Behind a motor's twelve coils, flat copper conductors join the coil ends into three phases. This part carries them and sets their angles until resin is poured over everything. Radii are from the motor's axis.

- It rests on twelve coil formers, 30° apart. Between their outer walls are gaps 4.8 mm wide at radius 81.5 mm.
- Conductors: five layers, 1 mm thick, radius 80.5 to 85.5 mm, with four 0.5 mm films between them, radius 77 to 87.3 mm.
- Tabs point inward: 5 mm wide at 8.7° either side of each tooth's centre, and 8 mm wide at 60, 90 and 120°. A tooth's centre lies at 0°.
- Coil ends, 1.8 mm thick, stand at radius 72.75 mm and must stay open for welding.
- A 180 mm bore slides over it afterwards.
- Flame-retardant; 3,000 a year.

Five conductors and four films stack to 7 mm, so I make a round trough 8.1 mm deep inside. Its outer wall, at radius 87.4 mm, centres the films.

The inner wall does the clocking. It is a comb with a gap for every tab, 0.3 mm wider than the tab, so each conductor drops in at a set angle and can't turn while its forks are welded. The comb starts at radius 74.8 mm and stays 1.1 mm clear of the wires. Outside, the ring measures 179.6 mm and passes the 180 mm bore.

Three tapered pegs, 4.7 mm across and 3 mm high, enter gaps between the formers and fix the whole ring to the teeth.

It is moulded in PA6-GF30 V0. The flat back is the parting face, and trough, comb and pegs all draw along the axis.

The model, in FreeCAD:

```python
"""Phase ring. A trough whose inner wall is a comb that centres and clocks each bar by its tabs; the pegs stand between the coil formers."""

import math
import FreeCAD as App
import Part
from FreeCAD import Vector

TEETH = 12
TOOTH_ANGLE = 360 / TEETH
WIRE_AT = (72, 11)
WINDING = "UuvVWwuUVvwW"  # phase of each tooth; a small letter is a coil connected the other way round
CARRIER_R0, CARRIER_R1, CARRIER_WALL, CARRIER_COMB, CARRIER_H = 74.8, 89.8, 2.4, 2, 10.5
PEGS, PEG_AT, PEG_D, PEG_H, TAB_PLAY = 3, 81.5, 4.7, 3, 0.3
BAR_TAB_W = 5
TERMINAL_W = 8
TERMINAL_ANGLE = {"U": 60, "V": 90, "W": 120}
ORIGIN, AXIS_Z = Vector(0, 0, 0), Vector(0, 0, 1)


def polar(r, angle):
    return r * math.cos(math.radians(angle)), r * math.sin(math.radians(angle))


def section(points):
    """A half section through corners (r, z) or (r, z, radius), to be revolved about z."""
    corners = [Vector(p[0], 0, p[1]) for p in points]
    edges, ends = [], []
    for i, (r, z, *radius) in enumerate(points):
        corner = corners[i]
        start = end = corner
        if radius:
            back = (corners[i - 1] - corner).normalize()
            ahead = (corners[(i + 1) % len(corners)] - corner).normalize()
            half = back.getAngle(ahead) / 2
            reach = radius[0] / math.tan(half)
            start, end = corner + back * reach, corner + ahead * reach
            middle = corner + (back + ahead).normalize() * (radius[0] / math.sin(half) - radius[0])
            edges.append(Part.Arc(start, middle, end).toShape())
        ends.append((start, end))
    for i in range(len(ends)):
        edges.append(Part.LineSegment(ends[i - 1][1], ends[i][0]).toShape())
    return Part.Face(Part.Wire(Part.sortEdges(edges)[0]))


def gap(angle, width):
    """A gap through the comb, with sides that lean out by 1 degree towards the open end."""
    x, top, bottom = inner - 1.5 * CARRIER_COMB, -w, -w - CARRIER_H
    near = width / 2
    far = near + CARRIER_H * math.tan(math.radians(1))
    profile = Part.makePolygon([Vector(x, -near, top), Vector(x, near, top), Vector(x, far, bottom),
                                Vector(x, -far, bottom), Vector(x, -near, top)])
    solid = Part.Face(profile).extrude(Vector(3 * CARRIER_COMB, 0, 0))
    solid.rotate(ORIGIN, AXIS_Z, angle)
    return solid


def coil_end(tooth, way):
    """The angle of a coil's start (way 1) or finish (way -1)."""
    side = math.degrees(math.atan2(WIRE_AT[1], WIRE_AT[0]))
    return tooth * TOOTH_ANGLE + way * (side if WINDING[tooth].isupper() else -side)


inner, outer, w = CARRIER_R0 + CARRIER_COMB, CARRIER_R1 - CARRIER_WALL, CARRIER_WALL
tabs = [(coil_end(k, end), BAR_TAB_W) for k in range(TEETH) for end in (1, -1)] + [(angle, TERMINAL_W) for angle in TERMINAL_ANGLE.values()]

ring = section([(CARRIER_R0, 0), (CARRIER_R1, 0), (CARRIER_R1 - 0.2, -CARRIER_H, 0.5), (outer + 0.2, -CARRIER_H, 0.5), (outer, -w, 0.5),
                (inner, -w, 0.5), (inner - 0.2, -CARRIER_H, 0.5), (CARRIER_R0 + 0.2, -CARRIER_H, 0.5)]).revolve(ORIGIN, AXIS_Z, 360)
ring.rotate(ORIGIN, AXIS_Z, TERMINAL_ANGLE["V"])  # the seam falls in a gap, so no tooth is split
ring = ring.cut([gap(angle, width + TAB_PLAY) for angle, width in tabs])

pegs = [Part.makeCone(PEG_D / 2, PEG_D / 2 - 0.6, PEG_H, Vector(*polar(PEG_AT, TOOTH_ANGLE / 2 + k * 360 / PEGS), 0))
        for k in range(PEGS)]

result = ring.fuse(pegs).removeSplitter()
Part.show(result)
```
